Our driverless truck has a hand control that fitters take off and hang back many times a day. It needs a holder on the front of the truck's column, which is sheet steel, 200 mm wide, with two M4 threads 60 mm apart at 1,515 mm above the floor.

The control's body is 104 mm wide, 108 high and 75 deep. A grip 46 mm wide hangs from its underside, between 14 and 60 mm behind the front face, and is 114 mm long with a cord at its end. The whole weighs about 0.5 kg.

It must go in and out with one hand from the front, without unplugging the cord, and stay put when the empty truck brakes at up to 4 m/s², which throws it toward the open side. 200 a year.

Braking pulls on the control with about 2 N, so a low lip is enough to hold it. The holder is one strip of 2 mm DC01, laser cut and bent, 108 wide, then powder coated.

The body stands on a shelf with 86 mm between lip and back. That leaves about 10 behind it for the screw heads. A slot 48 wide runs in from the front through lip and shelf. It takes the 46 grip and passes the cord, and it divides the lip in two.

The lips rise 12 above the shelf. The control is lifted over them and drawn forward, so there must be air above it: the back goes up to a short ledge with 18 mm over the body. The ledge also stiffens the upper edge. Two 4.5 holes, 95 above the shelf's underside, meet the column's threads and lie behind the body when it is in place.

The part in build123d (millimetres):

```python
"""Pendant holder."""

from functools import cache
from math import atan2, cos, degrees, pi, radians, sin
from build123d import *

WALL_Y = 335
WALL_T = 4
WALL_BACK = WALL_Y + WALL_T
STAY_T = 10
COLUMN_Y = WALL_BACK + STAY_T
HOLDER_Z = 1420
HOLDER_T = 2
PENDANT_Y = COLUMN_Y - 87
PENDANT_W = 104
HANDLE_W = 46
UP = (0, 0, 1)
RIGHT = (1, 0, 0)
FRONT = (0, -1, 0)
SIDES = (-1, 1)
LOW = (Align.CENTER, Align.CENTER, Align.MIN)


def polar(r, angle, about=(0, 0)):
    return about[0] + r * cos(radians(angle)), about[1] + r * sin(radians(angle))


def spot(point, way=UP, across=None):
    """A place whose z axis points along way."""
    return Location(Plane(point, x_dir=across, z_dir=way))


def drill(points, way, d, depth, point=False):
    """Holes that enter at the points and go along way; point leaves the drill's cone."""
    with Locations([spot(p, way) for p in points]):
        Cylinder(d / 2, depth, align=LOW, mode=Mode.SUBTRACT)
        if point:
            with Locations((0, 0, depth)):
                Cone(d / 2, 0, 0.3 * d, align=LOW, mode=Mode.SUBTRACT)


def outline(*corners):
    """A sketch through corners (u, v), or (u, v, radius)."""
    with BuildSketch() as sketch:
        Polygon(*[c[:2] for c in corners], align=None)
        for u, v, r in [c for c in corners if len(c) > 2 and c[2]]:
            fillet(sketch.vertices().sort_by_distance((u, v, 0))[0], r)
    return sketch.sketch


def oblong(us, vs, r=0):
    return outline((us[0], vs[0], r), (us[1], vs[0], r), (us[1], vs[1], r), (us[0], vs[1], r))


def folded(path, t, r):
    """The section of a bent sheet: one face follows the path, and the metal lies to its left."""
    heads = [atan2(b[1] - a[1], b[0] - a[0]) for a, b in zip(path, path[1:])]
    near, far = [], []
    for p, before, after in zip(path, heads[:1] + heads, heads + heads[-1:]):
        turn = (after - before + pi) % (2 * pi) - pi
        radii = (0, 0) if not turn else (r + t, r) if turn > 0 else (r, r + t)
        near.append((*p, radii[0]))
        far.append((*polar(t / cos(turn / 2), degrees(before + turn / 2) + 90, p), radii[1]))
    return outline(*near, *far[::-1])


def along_x(sketch, x0, x1, mode=Mode.ADD):
    """Extrudes a sketch in (y, z)."""
    extrude(Plane.YZ.offset(x0) * sketch, x1 - x0, dir=RIGHT, mode=mode)


def along_z(sketch, z0, z1, mode=Mode.ADD):
    """Extrudes a sketch in (x, y)."""
    extrude(Plane.XY.offset(z0) * sketch, z1 - z0, dir=UP, mode=mode)


HOLDER_SCREWS = [(s * 30, HOLDER_Z + 95) for s in SIDES]


@cache
def make_pendant_holder():
    """A forked shelf with two lips, under a short ledge."""
    front, half = PENDANT_Y - HOLDER_T - 1, PENDANT_W / 2 + 2
    with BuildPart() as part:
        along_x(folded([(front, HOLDER_Z + 14), (front, HOLDER_Z), (COLUMN_Y, HOLDER_Z), (COLUMN_Y, HOLDER_Z + 130), (COLUMN_Y - 18, HOLDER_Z + 130)], HOLDER_T, 2), -half, half)
        along_z(oblong((-HANDLE_W / 2 - 1, HANDLE_W / 2 + 1), (front - 20, PENDANT_Y + 62), 5), HOLDER_Z, HOLDER_Z + 14, Mode.SUBTRACT)
        drill([(x, COLUMN_Y, z) for x, z in HOLDER_SCREWS], FRONT, 4.5, HOLDER_T)
    return part.part


result = make_pendant_holder()
```
